We need a carrier that lies on top of sixteen battery cells. Datum: block centre, on the cans. Two rows at x = ±111, eight cells each at 78 pitch, cans 173.9 × 71.7. Each has poles 16 in diameter and 2.6 high, 123 apart, and a 28 square burst vent between them that must stay open.

Bars 45 wide and 2 thick join neighbouring cells, 108 long, at the outer and inner poles in turn, starting outside at the front. A 129 long bar joins the rear pair's inner poles. Each has a hump across its middle, which rises 2.5 above the rest. They must lie in place for welding. From each row's front inner pole a lead bar, 24 wide and 4 thick, runs forward over the front edge. The 48 wide gap between the rows is an air duct and needs a roof. Each row's sensing wires run lengthwise, the left row's crossing over at the front; all leave front right. A 3 mm heat cord runs down the middle. The steel lid's underside is 16.4 above the cans and must not be pressed onto live bars. 32,000 a year, flame-retardant.

One moulding can do all of this: roof the duct, place the bars, hold the wires and prop the lid. PC-ABS V0 insulates and resists flame, and 32,000 a year pays for the mould.

The sheet is 2.2 mm thick, just below the pole tops, so the bars rest on the poles and not on plastic. It has 18 mm holes for poles and 30 mm square openings for vents. Fences 2.4 mm high stand 0.4 mm off the straight edges of all bars but the two lead bars. Between an inner bar and the vents 25 mm is free, and there runs a trough 15.6 mm wide, in short lengths so that wires can branch off between them. Small fingers keep the wires down. Each has a window below it, so the mould forms its underside without a slide. Three bridged eyes take cable ties at the crossing and the exit. Crossed ribs stop 0.3 mm under the lid and hold it about 9 mm off the bars.

The model, in build123d:

```python
"""Top sheet. Roofs the duct, places the bars for welding, holds the sensing wires, and keeps the lid off the bars."""

import math
from build123d import *

SIDES = (-1, 1)
SHUT_OFF = 3  # draft of a moulding's windows, where the mould's halves shut on each other
CASE_H = 228
TRAY_T = 2
LID_T = 1.5
BEAD_H = 3
CELL_T = 71.7
CELL_H = 204.6
CELL_R = 3
POLE_PITCH = 123
POLE_D = 16
CELL_VENT = 28
CELLS_IN_ROW, CELL_PITCH, ROW_X, BLOCK_Y = 8, 78, 111, 393
LINER_T = 0.5
BLOCK_W = 400
BLOCK_L = (CELLS_IN_ROW - 1) * CELL_PITCH + CELL_T
CELL_Y = [BLOCK_Y + (k - (CELLS_IN_ROW - 1) / 2) * CELL_PITCH for k in range(CELLS_IN_ROW)]
GAP_Y = [y + CELL_PITCH / 2 for y in CELL_Y[:-1]]
LINER_Z = TRAY_T + BEAD_H
CELL_Z = LINER_Z + LINER_T
INNER_POLE_X, OUTER_POLE_X = ROW_X - POLE_PITCH / 2, ROW_X + POLE_PITCH / 2
BAR_W = 45
BAR_END = 15
BAR_R = 4
ROW_BARS = [(INNER_POLE_X if k % 2 else OUTER_POLE_X, y) for k, y in enumerate(GAP_Y)]  # of the right row, from the front
TOP_SHEET_T, TOP_RIB, TOP_ROOT, TOP_DRAFT = 2.2, 1.4, 0.4, 1
FENCE_H, FENCE_PLAY = 2.4, 0.4
TROUGH_X, TROUGH_L, TROUGH_W, TROUGH_H = 84.5, 36, 15.6, 8.4  # one length beside each vent but a row's first and last; the taps leave between the lengths
FINGER_L, FINGER_W, FINGER_BITE = 10, 6, 0.2
PROP_W, PROP_PLAY = 20, 0.3
PROPS = [(23, CELL_Y[0] - 22)] + [(ROW_X if k % 2 or not k else INNER_POLE_X, y) for k, y in enumerate(GAP_Y)]  # beside the lead bar, then between the cell bars
STAPLE, STAPLE_EYE = (9, 3, 1.6), (6, 10)  # a bar for a cable tie, and the window under it
SENSE_TIES = {"front": (TROUGH_X, 98, 90), "right": (64, GAP_Y[0], 0), "left": (-64, GAP_Y[0], 0)}  # x, y and the bundle's direction


def leaning(high, angle):
    """How far a face with this draft leans over its height."""
    return high * math.tan(math.radians(angle))


TROUGHS = {-TROUGH_X: CELL_Y[1:-1], 0: CELL_Y[:-1:2], TROUGH_X: CELL_Y[1:-1]}
FINGERS = [Location((x + (k % 2 - 0.5) * TROUGH_W, y - BLOCK_Y), 180 * (k % 2)) for x, ys in TROUGHS.items() for k, y in enumerate(ys)]
STAPLES = [Location((x, y - BLOCK_Y), turn) for x, y, turn in SENSE_TIES.values()]
FINGER_WINDOW = (FINGER_L + 1, FINGER_W + 2)


def finger_windows():
    """The mould reaches the fingers' undersides through these. Each bites into the trough's wall, and its three free sides are shut-offs."""
    long, wide = FINGER_WINDOW
    with BuildPart(mode=Mode.PRIVATE) as window:
        with BuildSketch():
            Rectangle(2 * long, wide)
        extrude(amount=TOP_SHEET_T + TROUGH_H - TOP_RIB, taper=SHUT_OFF)
        split(bisect_by=Plane((-FINGER_BITE, 0, 0), z_dir=(1, 0, -leaning(1, TOP_DRAFT))))
    return [at * window.part for at in FINGERS]


def staple_windows():
    """The mould forms each tie point's eye through one of these."""
    with BuildPart(mode=Mode.PRIVATE) as window:
        with BuildSketch():
            Rectangle(*STAPLE_EYE)
        extrude(amount=TOP_SHEET_T, taper=SHUT_OFF)
    return [at * window.part for at in STAPLES]


t, rib, long = TOP_SHEET_T, TOP_RIB, BLOCK_L - 1
top = Plane.XY.offset(t)
beds = [((s * x, y - BLOCK_Y), (BAR_W, CELL_PITCH + 2 * BAR_END)) for s in SIDES for x, y in ROW_BARS]
beds.append(((0, CELL_Y[-1] - BLOCK_Y), (2 * (INNER_POLE_X + BAR_END), BAR_W)))
with BuildPart() as sheet:
    with BuildSketch():  # poles and vents stay free
        RectangleRounded(BLOCK_W - 6 * LINER_T, long, CELL_R)
        with GridLocations(2 * ROW_X, CELL_PITCH, 2, CELLS_IN_ROW):
            RectangleRounded(CELL_VENT + 2, CELL_VENT + 2, 2, mode=Mode.SUBTRACT)
            with GridLocations(POLE_PITCH, 0, 2, 1):
                Circle(POLE_D / 2 + 1, mode=Mode.SUBTRACT)
    extrude(amount=t)
    with BuildSketch(top):  # a fence along each straight edge of each bar but the lead bars
        for at, size in beds:
            for turn, (along, across) in ((0, size), (90, size[::-1])):
                with Locations(Location(at, turn)), GridLocations(0, across + 2 * FENCE_PLAY + rib, 1, 2):
                    Rectangle(along - 2 * BAR_R, rib)
    extrude(amount=FENCE_H)
    with BuildSketch(top):  # a trough for each row's wires, and one between them for the heat cord
        with Locations(*[(x, y - BLOCK_Y) for x, ys in TROUGHS.items() for y in ys]), GridLocations(TROUGH_W + rib, 0, 2, 1):
            Rectangle(rib, TROUGH_L)
    extrude(amount=TROUGH_H, taper=TOP_DRAFT)
    for turn in (0, 90):  # crossed ribs prop the lid
        with BuildSketch(top):
            with Locations(*[(s * x, y - BLOCK_Y) for s in SIDES for x, y in PROPS]):
                Rectangle(PROP_W, rib, rotation=turn)
        extrude(amount=CASE_H - LID_T - PROP_PLAY - CELL_Z - CELL_H - t, taper=TOP_DRAFT / 2)
    roots = {edge for face in sheet.faces() if face.center().Z > t + 0.1 for edge in face.edges().filter_by_position(Axis.Z, 0, t + 0.01)}
    chamfer(roots, TOP_ROOT)  # eases the ribs' roots
    add(finger_windows() + staple_windows(), mode=Mode.SUBTRACT)
    with BuildSketch(top):  # tie points, where the left row's wires cross over and where the harness leaves
        with Locations(*STAPLES):
            Rectangle(*STAPLE[:2])
    extrude(amount=STAPLE[2], taper=TOP_DRAFT)
    with BuildSketch(top.offset(TROUGH_H)):  # the wires are tucked under these
        with Locations(*FINGERS), Locations((-rib / 2, 0)):
            Rectangle(FINGER_L + rib / 2, FINGER_W, align=(Align.MIN, Align.CENTER))
    extrude(amount=-rib)

result = sheet.part
```
